Thumb and finger turn this wheel to feed a drill, through an M6 screw that moves 1 mm a turn against 30 N. A dial on the screw, 21.5 mm across, pushes the drill's carriage with its face, and a pair of small disc springs holds the two together with 35 N. The screw's end, 4.6 mm in diameter, knurled and 10.5 mm long from the shoulder that serves as datum, sits in the wheel and must neither slip nor pull off; someone may also lean on the rim with 50 N. It works in grinding dust, 4,000 a year.

The torque is small, though most of it goes into the dial and not the thread. 30 N on the thread needs about 30 × 2.7 × 0.235 = 19 N mm. The dial's face, with friction of 0.2 at a mean radius of 7 mm, takes (30 + 35) × 0.2 × 7 = 91 N mm, and the springs 35 × 0.2 × 2.1 = 15 N mm. Together that is 125 N mm, or about 12 N at the rim: 6 N each for thumb and finger. A wheel 21.5 mm across is enough, and it suits fine movements of the fingers.

It is moulded in ABS straight over the knurl, so no screw or key is needed. The hub, about 10.6 mm in diameter, covers all 10.5 mm of the knurled end, which spreads the 50 N of a leaning hand.

The rim is 8 mm wide with 14 shallow flutes for grip, and starts 4.5 mm behind the shoulder. Solid, it would sink as it cooled. It is therefore cored from the front and dished at the back, which leaves a rim of about 3 mm and a web of 2.5 mm. The outer edge is rounded to 2 mm.

CAD program (CadQuery, mm):

```python
"""Handwheel."""

import cadquery as cq

EASE = 0.8  # inside corners of castings and mouldings
KNURL_D = 4.6
HANDWHEEL_SEAT = 10.5
HANDWHEEL = (21.5, 8, 14)
HANDWHEEL_HUB = 4.5


def fluted_rim(d, height, flutes):
    """A knob's rim and web, dished on top and cored from below."""
    r = d / 2
    rim = (
        cq.Workplane("XZ")
        .polyline(
            [
                (0, height - 4.5),
                (r - 3.2, height - 4.5),
                (r - 3, 0),
                (r, 0),
                (r - 0.2, height),
                (r * 2 / 3, height),
                (r * 2 / 3 - 0.3, height - 2),
                (0, height - 2),
            ]
        )
        .close()
        .revolve(360, (0, 0, 0), (0, 1, 0))
    )
    # corners where the web meets the rim
    rim = (
        rim.edges("%CIRCLE")
        .filter(lambda e: height - 5 < e.Center().z < height - 1)
        .fillet(EASE)
    )
    rim = rim.faces(">Z").edges(cq.selectors.RadiusNthSelector(-1)).fillet(2)

    flute = cq.Solid.makeCone(2.3, 2.5, height)
    cutters = (
        cq.Workplane("XY")
        .polarArray(r + 2, 180 / flutes, 360, flutes)
        .eachpoint(lambda loc: flute.moved(loc))
    )
    return rim.cut(cutters)


hub = cq.Workplane(obj=cq.Solid.makeCone(5.3, 5.5, HANDWHEEL_SEAT - 1))

result = (
    fluted_rim(*HANDWHEEL)
    .translate((0, 0, HANDWHEEL_HUB))
    .union(hub)
    # the corner between hub and web
    .edges(
        cq.selectors.BoxSelector(
            (-6, -6, HANDWHEEL_HUB), (6, 6, HANDWHEEL_SEAT - 1), boundingbox=True
        )
    )
    .fillet(EASE)
    .faces("<Z")
    .workplane(origin=(0, 0, 0))
    .hole(KNURL_D)
)
```
